Rear wall of a harvester head's frame; 200 a year. Datum: x from the centreline, z from the floor.
- Closes a column 166 mm wide from z 212. Reaches a roof at z 1202, 756 mm wide.
- Holds the rear ends of two 50 mm arm pins at x ±278, z 891; 33 kN each.
- Tilt lugs, 20 mm thick, are welded on from x -169.5, 93.5 and 193.5, between z 490 and 770. A cylinder pushes on them with 78 kN.
- A measuring unit 145 mm wide, z 587 to 877, goes in from behind. Its bridge takes M8 screws at x ±94, z 792 and 818.
- Two knife cylinders, 335 mm long overall, go in from behind between z 973 and 1150.
- A valve block takes M10 screws at x ±291, z 988 and 1092.
- Link pins with 36 mm heads go in from behind at x 272, z 961 and x -251, z 827. A screw with a 14 mm head holds each; the right one sits at x 294, z 955.
- A tray for the control module, 240 mm wide, is welded on behind at z 1168 to 1174.
- On each side two 12 mm hoses pass through to an arm cylinder, at about x ±332, z 1125.

This wall is both structure and service door, so most of its shape is openings. It is laser-cut from 12 mm S355. At an arm pin, 33,000 / (50 × 12) = 55 MPa, which needs no boss. The pin seats are bored after welding, in line with the front.

The measuring unit gets a window 146 mm wide, from z 580 to 935. The knife cylinders get one 450 mm wide. A tongue 252 mm wide hangs into its top edge, to take the module tray's weld.

The right link pin has a keyhole 40 mm wide. On the left the plate simply ends at z 846, just above the other pin's head.

Beside the column the plate widens to 12 mm beyond the outermost lugs, for their welds. A 12 mm wall alone would bend under 78 kN, so the lug feet also need a beam across the column. Threads for the valve block and the bridge are tapped straight into the plate.

The part in CadQuery (millimetres):

```python
"""Back plate, drawn flat as seen from the front: y is the height over the floor, the brief's z. The rear face is z = 0."""

import math
import cadquery as cq

ARM_PIN = 50
FLANGE, END_PLAY = 3, 0.5
THRUST = FLANGE + END_PLAY
KEEPER_R = 22.5
KEEPER_ANGLE = -110
BACK_T = 12
COLUMN_T = 10
TOP_Z = 1202
COLUMN_X, FLANK_X = 83, 378
DECK_Z = 197
DECK_T = 15
DECK_TOP = DECK_Z + DECK_T
ARM = (278, 891)
LUG_T = 20
TIMING_R = 70
TIMING_ANGLES = (95, -67)
BRIDGE_SCREWS = [(x, z) for x in (-94, 94) for z in (792, 818)]
LINK_X = -28
LINK_HALF = 110
TILT_HUB_L = 2 * LINK_HALF + 16
TILT_LUG_X = (LINK_X - TILT_HUB_L / 2 - THRUST - LUG_T, LINK_X + TILT_HUB_L / 2 + THRUST)
TILT_RAM_X = 153.5
TILT_BASE_W = 78
BLOCK_Z = 1040
BLOCK_SCREWS = [(x, z) for x in (-291, 291) for z in (-52, 52)]


def polar(r, angle, about=(0, 0)):
    return (about[0] + r * math.cos(math.radians(angle)), about[1] + r * math.sin(math.radians(angle)))


def heading(a, b):
    return math.degrees(math.atan2(b[1] - a[1], b[0] - a[0]))


def flip(p):
    return (-p[0], *p[1:])


def both_halves(points):
    return points + [flip(p) for p in reversed(points) if p[0]]


def outline(points):
    """Closed lines and arcs through corners (x, y) or (x, y, radius)."""
    at, ends = [cq.Vector(*p[:2]) for p in points], []
    for k, p in enumerate(points):
        if len(p) < 3:
            ends.append([at[k]])
            continue
        a, b = (at[k - 1] - at[k]).normalized(), (at[(k + 1) % len(at)] - at[k]).normalized()
        half = math.acos(a.dot(b)) / 2
        ends.append([at[k] + a * (p[2] / math.tan(half)), at[k] + (a + b).normalized() * (p[2] * (1 / math.sin(half) - 1)), at[k] + b * (p[2] / math.tan(half))])
    path = cq.Workplane("XY").moveTo(ends[0][-1].x, ends[0][-1].y)
    for end in ends[1:] + ends[:1]:
        path = path.lineTo(end[0].x, end[0].y)
        if len(end) == 3:
            path = path.threePointArc(end[1], end[2])
    return path.close()


def belt(a, b):
    """The outline of a band laid anticlockwise round two circles (x, y, radius)."""
    way = heading(a, b)
    turn = math.degrees(math.acos((a[2] - b[2]) / math.dist(a[:2], b[:2])))
    return (
        cq.Workplane("XY")
        .moveTo(*polar(a[2], way + turn, a))
        .threePointArc(polar(a[2], way + 180, a), polar(a[2], way - turn, a))
        .lineTo(*polar(b[2], way - turn, b))
        .threePointArc(polar(b[2], way, b), polar(b[2], way + turn, b))
        .close()
    )


def window(x0, x1, y0, y1, r):
    return outline([(x0, y0, r), (x1, y0, r), (x1, y1, r), (x0, y1, r)])


SIDES = (1, -1)
OUTER_LUG_X = TILT_RAM_X + TILT_BASE_W / 2 + 1
ARM_PIVOTS = [ARM, flip(ARM)]
TIMING_PINS = [polar(TIMING_R, angle, pivot) for angle, pivot in zip(TIMING_ANGLES, ARM_PIVOTS)]
MANIFOLD_SCREWS = [(x, BLOCK_Z + z) for x, z in BLOCK_SCREWS]
KEEPERS = [polar(KEEPER_R, angle + KEEPER_ANGLE, p) for angle, p in zip(TIMING_ANGLES, TIMING_PINS)]

left, right = TILT_LUG_X[0] - 12, OUTER_LUG_X + LUG_T + 12
plate = outline([(COLUMN_X, DECK_TOP), (COLUMN_X, 478, 30), (right, 500, 20), (right, 660, 30), (150, 720, 30), (150, 790, 30), (330, 830, 40), (FLANK_X, 920), (FLANK_X, TOP_Z),
                 (-FLANK_X, TOP_Z), (-FLANK_X, 920), (-330, 846, 30), (-205, 846, 20), (left, 790, 20), (left, 515, 30), (-COLUMN_X, 450, 40), (-COLUMN_X, DECK_TOP)]).extrude(BACK_T)
plate = plate.cut(window(-COLUMN_X + COLUMN_T, COLUMN_X - COLUMN_T, 580, 935, 12).extrude(BACK_T))  # the measuring unit goes in here
plate = plate.cut(outline(both_halves([(225, 960, 16), (225, 1190, 16), (126, 1190, 12), (126, 1158, 12)])).extrude(BACK_T))  # knife cylinders and their hoses
for side in SIDES:
    plate = plate.cut(window(side * 335 - 27, side * 335 + 27, 1084, 1170, 20).extrude(BACK_T))  # hoses of the arm cylinders
plate = plate.cut(cq.Workplane("XY").pushPoints(ARM_PIVOTS).circle(ARM_PIN / 2).extrude(BACK_T))
plate = plate.cut(belt((*TIMING_PINS[0], 20), (*KEEPERS[0], 10)).extrude(BACK_T))  # lets the timing link's pin and its screw in
plate = plate.cut(cq.Workplane("XY").pushPoints(MANIFOLD_SCREWS).circle(10 / 2).extrude(BACK_T))
plate = plate.cut(cq.Workplane("XY").pushPoints(BRIDGE_SCREWS).circle(8 / 2).extrude(BACK_T))

result = plate
```
